In a three-finger gripper, a cylinder rod pushes this part down, and it drives three links at once. Heights count from the plane of the link pins.
- Rod: 10 mm with a shoulder at +10.1, then M8 × 14 mm. Two washers (16 × 1.6 mm) and a 4 mm nut, 13 mm across flats, go on the thread.
- Links: three at 120°, pin axes tangential at radius 34. Each link is 14 mm wide in its fork, widens to 18 mm from 3.3 mm off the pin axis, and reaches 3.4 mm from its centre line. Pins are 3 × 22 mm, tight in the links and turning here.
- Push 188 N; each link pushes back with up to 107 N, inward and up.
- An 8 mm stop screw lands at +1, radius 20.5, 32° from one link, with 24 N. A fixed ring of 19 to 23 mm diameter lands at +8.5.
- It enters through a 72.4 mm bore, open within 33° of each link, past three feet 8.5 mm wide that reach in to radius 27.2, midway between links.
- The floor is 6.8 mm below at the end of travel.
- Yearly need: 100.

Central push and three loads at the rim make this a plate in bending. It is sintered flat in PA12, so that it bends along the layers.

The plate is 71 mm across, which passes the bore. It is 2.2 mm thick at the rim and 3.8 mm from radius 16 to 26, where the stop screw lands. A conical hub rises to +8.5. Its clamped web is 6 mm thick, so washers, web and nut take 13.2 of the 14 mm thread, and a recess below takes in most of the nut, which keeps the rod's end 2.9 mm off the floor.

The link forks stand above the rim as braced eyes. Their centres are shifted 0.4 mm inward and up from the pin, so the wall is thickest where the link pushes. The pin bears 3.7 mm in each side: 107 / (2 × 3.7 × 3) = 4.8 MPa. Holes are reamed, and one end is closed but for a drift hole.

Three notches, 10 mm wide, clear the feet by 0.75 mm a side.

The model, in build123d:

```python
"""Drive disc."""

import math
from build123d import *

FINGER_ANGLES = (-90, 30, 150)
PILLAR_ANGLE = 60  # from a link to the next foot
LEAD = 0.4  # lead-in chamfers
SIDE_PLAY = 0.3  # beside each hinge tongue
SEAT_PLAY = 0.2  # a side, round the rod's thread and at the mouths of the pin holes
FOOT_R = 31.5
FOOT_D = 8.5
ROD_THREAD = 8
DISC_PIN_R = 34
DISC_PIN_L = 22
PIN_RUN = 3.08
PIN_END_WALL, DRIFT_HOLE, DRILL_POINT = 1, 1.6, 118  # each pin stops against a wall
PIN_WAY = 3.6  # the groove along which a pin comes to its hole
TONGUE_W = 14
LINK_BACK = 3.4
DISC_R, DISC_RIM_Z, DISC_UNDER_Z, DISC_RIM_ROUND = 35.5, -0.6, -2.8, 0.8
DISC_PAD_R, DISC_PAD_Z = 26, 1
HUB_R, HUB_FOOT_R, HUB_Z, HUB_H, HUB_ROOM_R, HUB_SEAT_R = 12, 16, 8.5, 6, 12, 10.5
FOOT_NOTCH, EYE_RAMP = 10, 12
DISC_EYE_R, DISC_EYE_SHIFT = 3.3, (-0.4, 0.4)  # thickest where the link pushes


def turned(point, angle):
    """A point of a plane, turned about the origin."""
    return tuple(Vector(*point).rotate(Axis.Z, angle))[:2]


def polar(radius, angle):
    return turned((radius, 0), angle)


PILLAR_ANGLES = [angle + PILLAR_ANGLE for angle in FINGER_ANGLES]
NOTCH_W = TONGUE_W + 2 * SIDE_PLAY
ON_BASE = (Align.CENTER, Align.CENTER, Align.MIN)


def revolved(*corners):
    """A ring or shaft about z through (radius, height) corners."""
    with BuildPart() as ring:
        with BuildSketch(Plane.XZ):
            Polygon(*corners, align=None)
        revolve(axis=Axis.Z)
    return ring.part


def bore(diameter, mouth, end, lead=LEAD, blind=False):
    """The room of a hole along z, with a lead-in at each mouth."""
    r, step = diameter / 2, math.copysign(lead, end - mouth)
    far = [(r, end)] if blind else [(r, end - step), (r + lead, end)]
    return revolved((0, mouth), (r + lead, mouth), (r, mouth + step), *far, (0, end))


def fork_bore(x, z, mouth, end, out, stock):
    """The running hole of a pin along y: it ends in the drill's point, and a drift hole goes on out. stock: what the powder leaves for drill and reamer."""
    r, drift, way = (PIN_RUN - stock) / 2, DRIFT_HOLE / 2, math.copysign(1, end - mouth)
    point = end + way * (r - drift) / math.tan(math.radians(DRILL_POINT / 2))
    lead = PIN_RUN / 2 + SEAT_PLAY - r
    return Location((x, 0, z), (-90, 0, 0)) * revolved((0, mouth), (r + lead, mouth), (r, mouth + way * lead), (r, end), (drift, point), (drift, out), (0, out))


def braced_eye(radius, centre, ramp, plate, start, end):
    """An eye along y, with a ramp that braces it toward the axis on a plate that lies between two heights."""
    low, high = plate
    with BuildPart() as eye:
        with BuildSketch(Plane.XZ.offset(-start)):
            with Locations(centre):
                Circle(radius)
            foot = Vector(-ramp, high) - Vector(centre)
            touch = math.degrees(math.atan2(foot.Y, foot.X) - math.acos(radius / foot.length))
            Polygon((centre[0], low), Vector(centre) + Vector(polar(radius, touch)), (-ramp, high), (-ramp, low), align=None)
        extrude(amount=start - end)
    return eye.part


stock = 0.0

half = DISC_PIN_L / 2
with BuildPart() as disc:
    with BuildSketch(Plane.XZ) as section:
        Polygon((0, HUB_Z - HUB_H), (HUB_SEAT_R, HUB_Z - HUB_H), (HUB_ROOM_R, DISC_UNDER_Z), (DISC_R, DISC_UNDER_Z), (DISC_R, DISC_RIM_Z),
                (DISC_PAD_R, DISC_PAD_Z), (HUB_FOOT_R, DISC_PAD_Z), (HUB_R, HUB_Z), (0, HUB_Z), align=None)
        fillet(section.vertices().group_by(Axis.X)[-1], DISC_RIM_ROUND)
    revolve(axis=Axis.Z)
    add(bore(ROD_THREAD + 2 * SEAT_PLAY, HUB_Z - HUB_H, HUB_Z), mode=Mode.SUBTRACT)

    # Forks for the links, with eyes that stand above the rim for the steel pins
    with PolarLocations(DISC_PIN_R, 3, FINGER_ANGLES[0]):
        add(braced_eye(DISC_EYE_R, DISC_EYE_SHIFT, EYE_RAMP, (DISC_UNDER_Z, DISC_PAD_Z), -half - PIN_END_WALL, half))
        Box(2 * (LINK_BACK + 2 * SIDE_PLAY), NOTCH_W, 4 * DISC_EYE_R, mode=Mode.SUBTRACT)
        add(fork_bore(0, 0, half, -half, -DISC_R, stock), mode=Mode.SUBTRACT)
        with Locations((0, half, 0)):
            Cylinder(PIN_WAY / 2, DISC_R, rotation=(-90, 0, 0), align=ON_BASE, mode=Mode.SUBTRACT)

    # Notches that pass the three feet
    with BuildSketch():
        with PolarLocations(FOOT_R + FOOT_D / 2, 3, PILLAR_ANGLES[0]):
            SlotCenterToCenter(FOOT_D, FOOT_NOTCH)
    extrude(amount=HUB_Z, both=True, mode=Mode.SUBTRACT)

result = disc.part
```
